A micro servo has a gear pin that stands on a post, and this wheel must be driven at a level below the top of that post. Datum: the post's top, on the pin's axis.

- The post is Ø3.3 at the top and widens to Ø3.6 at −1.5.
- Driving pinion: 8 teeth, module 0.3, 20°, shifted +0.5, at 4.8 mm; teeth from −1.8 to −0.3. Ratio 24 : 8.
- Above it on the same axis, another pinion's teeth of radius 1.6 reach up past this wheel.
- Output: a pinion on the wheel's own axis, with a ribbed stub Ø2.52 from 0.05 to 0.95. It takes 18 N mm at stall.
- The gear can sink 0.05 mm and rise 0.15 mm. A further wheel passes overhead at 1.85.
- The case wall is 3.9 mm from the axis.
- 20,000 a year, running in grease.

Teeth below the post's top and a seat above it call for a bell. The toothed rim hangs round the post, and a crown carries it on the stub.

There are 24 teeth, shifted inward by half a module to suit the pinion's shift: Ø7.5 over the tips, 0.9 mm wide. Inside, Ø4.3 clears the post by about 0.37 mm at the mouth. The skirt is Ø5.6, which leaves a 0.65 mm wall and 0.4 mm to the neighbouring pinion's tips.

The crown is 0.8 mm thick, so its underside stays 0.1 mm above the post even when the gear sinks. Its Ø2.5 bore is pressed 0.02 mm tight on the stub. The top edge is rounded to R0.6.

Brass carries 18 N mm without hardening, and a thin bell would distort in a quench. Crown and bore are turned from bar, then the piece is turned over, hollowed and hobbed.

CAD program (FreeCAD, mm):

```python
"""Second wheel. A brass bell, which runs over the post of the short pin. Its mouth is z = 0, 1.45 below the post's top."""

import math

import FreeCAD as App
import Part
from FreeCAD import Vector

MODULE, PRESSURE_ANGLE = 0.3, 20


class Teeth:
    """Involute spur teeth. Shift and topping are in modules; topping keeps a land on a small pinion's tips."""

    def __init__(self, count, shift, topping=0, backlash=0.01):
        self.count = count
        self.shift = shift
        self.topping = topping
        self.backlash = backlash  # taken off each tooth

    @property
    def pitch_r(self):
        return MODULE * self.count / 2

    @property
    def tip_r(self):
        return self.pitch_r + MODULE * (1 + self.shift - self.topping)

    @property
    def root_r(self):
        return self.pitch_r + MODULE * (self.shift - 1.25)


FAST_WHEEL = Teeth(24, -0.5, backlash=0.03)


def involute(angle):
    return math.tan(angle) - angle


END_PLAY = 0.05
STUB_D = 2.5
STUB_L = 0.9
FAST_PINION_L = 2.7
FAST_FACE = 0.9
LOWER_GEARS_Z = 16.65  # foot of the driving gear, as a level in the servo, where the post's top is at 19.35
UPPER_GEARS_Z = LOWER_GEARS_Z + FAST_PINION_L + END_PLAY
BELL_Z, BELL_D, BELL_BORE, BELL_R, BELL_TOP = 17.9, 5.6, 4.3, 0.6, 0.8
BELL_H = UPPER_GEARS_Z + STUB_L - BELL_Z


def tooth_outline(teeth):
    """The outline of a gear, with a tooth on +X."""
    angle = math.radians(PRESSURE_ANGLE)
    base_r = teeth.pitch_r * math.cos(angle)
    thickness = MODULE * (math.pi / 2 + 2 * teeth.shift * math.tan(angle)) - teeth.backlash

    def half(r):
        return thickness / (2 * teeth.pitch_r) + involute(angle) - involute(math.acos(min(base_r / r, 1)))

    def at(r, turn):
        return Vector(r * math.cos(turn), r * math.sin(turn), 0)

    def flank(middle, side):
        curve = Part.BSplineCurve()
        curve.interpolate([at(r, middle + side * half(r)) for r in radii])
        return curve.toShape()

    step, foot = 2 * math.pi / teeth.count, half(base_r)
    radii = [base_r + (teeth.tip_r - base_r) * share for share in (0, 0.1, 0.3, 0.6, 1)]
    edges = []
    for middle in (k * step for k in range(teeth.count)):
        tip = Part.Arc(*(at(teeth.tip_r, middle + k * half(teeth.tip_r)) for k in (-1, 0, 1)))
        # The rounded root, from this tooth's base circle to the next one's
        heel = teeth.root_r - (base_r - teeth.root_r) / 3
        root = Part.BezierCurve()
        root.setPoles([at(base_r, middle + foot), at(heel, middle + foot), at(heel, middle + step - foot), at(base_r, middle + step - foot)])
        edges += [flank(middle, -1), tip.toShape(), flank(middle, 1), root.toShape()]
    return Part.Face(Part.Wire(edges))


bell = Part.makeCylinder(BELL_D / 2, BELL_H)
bell = bell.makeFillet(BELL_R, [e for e in bell.Edges if abs(e.CenterOfMass.z - BELL_H) < 1e-6])
bell = bell.fuse(tooth_outline(FAST_WHEEL).extrude(Vector(0, 0, FAST_FACE))).removeSplitter()
bell = bell.cut(Part.makeCylinder(BELL_BORE / 2, BELL_H - BELL_TOP))
bell = bell.cut(Part.makeCylinder(STUB_D / 2, BELL_H + 1))

result = bell
Part.show(result)
```
